In a knife gate valve, line pressure pushes a flat stainless gate against a rubber seat. This ring lies round the seat and must carry the gate, so that the rubber is not crushed.

Heights count from the floor of its recess in the iron body.
- Recess: 73 mm diameter.
- The gate slides past at 3.4 mm and must come to rest at 3.0 mm. Along its lower edge its flat face reaches only to a 68.8 mm diameter.
- Seat, inside the ring: 59 mm outside diameter, with a bead of 61 mm from 1.4 to 2.4 mm up. The bead has to hold the ring down.
- Load 4.0 kN from the line, with the gate sliding under it; drag 0.6 kN at most. Once shut, the gate's lower edge can be pressed on with up to 4.0 kN more.
- Dirty water up to 95 °C, no grease.
- It is fitted edge-on through a slot 75 x 7 mm with rounded ends.
- 800 a year.

The drag limit asks for a friction below 0.15 in dirty water, so I choose carbon-filled PTFE; at about 0.12 the drag is near 0.5 kN. The ring is turned, which needs no tool.

It is 3.0 mm thick, which puts its face where the gate must rest. The outside is 72 mm: it passes the slot and has 0.5 mm of play all round in the recess. 

Inside, the lower 1.4 mm is bored to 59 mm and forms a ledge under the seat's bead, which holds the ring down. Above it the bore opens to 61.6 mm, so the bead has 0.3 mm of room and stays below the gate.

That leaves a face from 61.6 mm outward. Even if the gate covered it only to 68.8 mm all round, the area is 737 mm² and the pressure 4,000/737 = 5.4 N/mm² from the line. The extra push lands on a short arc, where creep is to be tested.

The part in FreeCAD (millimetres):

```python
"""Slide ring. The floor of its recess is at z = -6.4, and z points toward the gate."""

import FreeCAD as App
import Part
from FreeCAD import Vector

RETAINER_SEAT = (54, -18)
SLIDE_SEAT = (73, -6.4)
GATE_T = 6
LIP_W = 2.5
BEAD = (61, -5, -4)
SLIDE_D = 72
SHIFT = 0.4
SLIDE_X, LIP_D = -GATE_T / 2 - SHIFT, RETAINER_SEAT[0] + 2 * LIP_W
SLIDE_OUTLINE = [(SLIDE_D / 2, SLIDE_SEAT[1]), (SLIDE_D / 2, SLIDE_X - 0.4), (SLIDE_D / 2 - 0.4, SLIDE_X)]
SLIDE_INSIDE = [(BEAD[0] / 2 + 0.3, SLIDE_X), (BEAD[0] / 2 + 0.3, BEAD[1]), (LIP_D / 2, BEAD[1]), (LIP_D / 2, SLIDE_SEAT[1] - 1)]


def turned(outline):
    """A solid of revolution about z."""
    points = [(0, outline[0][1]), *outline, (0, outline[-1][1]), (0, outline[0][1])]
    profile = Part.Face(Part.makePolygon([Vector(x, 0, z) for x, z in points]))
    return profile.revolve(Vector(0, 0, 0), Vector(0, 0, 1), 360)


ring = turned(SLIDE_OUTLINE).cut(turned(SLIDE_INSIDE))

result = ring
Part.show(result)
```
